This arm holds a 2.8 kg microscope and slides by hand through a guide block. Positions in mm along it, from the block's inner face, at full reach; the microscope is on the minus side.

- Bushes bored 25 lie at 0 to 40 and 68 to 80. Between them sits a bronze key, 8 wide with round ends, whose foot is 9 above the arm's axis. A knob presses it down.
- The arm draws back 42 and stops at both ends.
- The focus drive tilts about -142 on a knob's M8 stud, 30 long, which must enter it by 14. Its flat, upright back lies 8 beside the arm's axis and reaches at most 66 from the pivot.
- A 4 x 20 pin, 14 from the pivot toward the block, must stand 4 into the drive to limit its tilt.
- A cap with an 11 mm long M8 stud closes the outer end.
- The microscope twists the arm with 3.7 N m.
- Clean room; 60 a year.

A round bar slides well in the bushes but would turn over under the microscope, so a keyway holds it upright. I mill it from stainless 303 bar and grind the bar to 24.96. It stays bare, as a coat would wear in the bushes.

The keyway is 8.05 wide and 70 long: the key's 28 plus 42 of travel, so its ends are the stops. The twist presses the key with 3700 / 10.4 = 355 N. On 20 x 2.8 mm of straight flank that is 6 MPa.

At the microscope's end two upright flats leave 16 mm, which lets the 30 mm stud enter the drive by 14. Being upright, they keep the bar's full height against the weight. They run to 71 from the pivot, because the drive's corners sweep up to 66 and would strike the round bar.

The stud's hole is 8.1, and the pin's is 3.98 for a press fit. The outer end is tapped M8, 14 deep.

The model, in FreeCAD:

```python
"""Scope arm. Two flats at its inner end take the focus drive. A key keeps the microscope from turning the arm over; the keyway's ends limit the reach.
x = 0 lies inside the guide block, 23 from its inner face; y and z start at the arm's axis."""

import FreeCAD as App
import Part
from FreeCAD import Vector

X, Y, Z = Vector(1, 0, 0), Vector(0, 1, 0), Vector(0, 0, 1)
SIDES = (-1, 1)
METRIC = {8: 1.25}  # coarse pitches


def core(d):
    """The tap drill of a coarse thread."""
    return round(d - METRIC[d], 2)


BAR_D = 25
CROSS_BLOCK = App.BoundBox(-23, -22, 329, 57, 50, 376)  # the guide block; only its x sizes are used, as its y and z are not from the arm's axis
ARM_ENDS = (-185, 118)
ARM_FLAT = 8
ARM_EYE = -165
ARM_SHOULDER = -94
ARM_BUSHES = (40, 12)
KEYWAY = (8.05, 3.5)
ARM_KEY = App.BoundBox(CROSS_BLOCK.XMin + ARM_BUSHES[0], -4, BAR_D / 2 - KEYWAY[1],
                       CROSS_BLOCK.XMax - ARM_BUSHES[1], 4, 17)  # about the arm's axis
TILT_PIN = (4, 20)
TILT_PIN_X = 14
TILT_STUD = (8, 30)
CAP_THREAD = (8, 14)
BAR_PLAY = 0.04
SCOPE_REACH = (0, 42)
PRESS = 0.02


def threaded(mouth, way, d, depth):
    """Tapped holes; the drill runs 2 pitches past the thread."""
    thread = Part.makeCylinder(d / 2, depth, mouth, way)
    drill = Part.makeCylinder(core(d) / 2, depth + 2 * METRIC[d], mouth, way)
    return thread.fuse(drill)


def slot(middle, width, length, depth):
    """A round-ended slot along x."""
    r = width / 2
    h = length / 2 - r
    a, b = middle + Vector(-h, -r, 0), middle + Vector(h, -r, 0)
    c, d = middle + Vector(h, r, 0), middle + Vector(-h, r, 0)
    wire = Part.Wire([
        Part.LineSegment(a, b).toShape(),
        Part.Arc(b, middle + Vector(h + r, 0, 0), c).toShape(),
        Part.LineSegment(c, d).toShape(),
        Part.Arc(d, middle + Vector(-h - r, 0, 0), a).toShape(),
    ])
    return Part.Face(wire).extrude(Z * depth)


(inner, outer), (width, depth), reach = ARM_ENDS, KEYWAY, SCOPE_REACH[1]

part = Part.makeCylinder((BAR_D - BAR_PLAY) / 2, outer - inner, Vector(inner, 0, 0), X)
part = part.makeChamfer(1, [e for e in part.Edges if isinstance(e.Curve, Part.Circle)])
for side in SIDES:
    corner = Vector(inner, side * (ARM_FLAT + 4) - 4, -BAR_D / 2)
    part = part.cut(Part.makeBox(ARM_SHOULDER - inner, 8, BAR_D, corner))
part = part.cut(slot(Vector(ARM_KEY.Center.x - reach / 2, 0, BAR_D / 2 - depth), width, reach + ARM_KEY.XLength, depth))
part = part.cut(Part.makeCylinder((TILT_STUD[0] + 0.1) / 2, 2 * ARM_FLAT, Vector(ARM_EYE, -ARM_FLAT, 0), Y))
part = part.cut(Part.makeCylinder((TILT_PIN[0] - PRESS) / 2, 2 * ARM_FLAT, Vector(ARM_EYE + TILT_PIN_X, -ARM_FLAT, 0), Y))
part = part.cut(threaded(Vector(outer, 0, 0), -X, *CAP_THREAD))

result = part.removeSplitter()
Part.show(result)
```
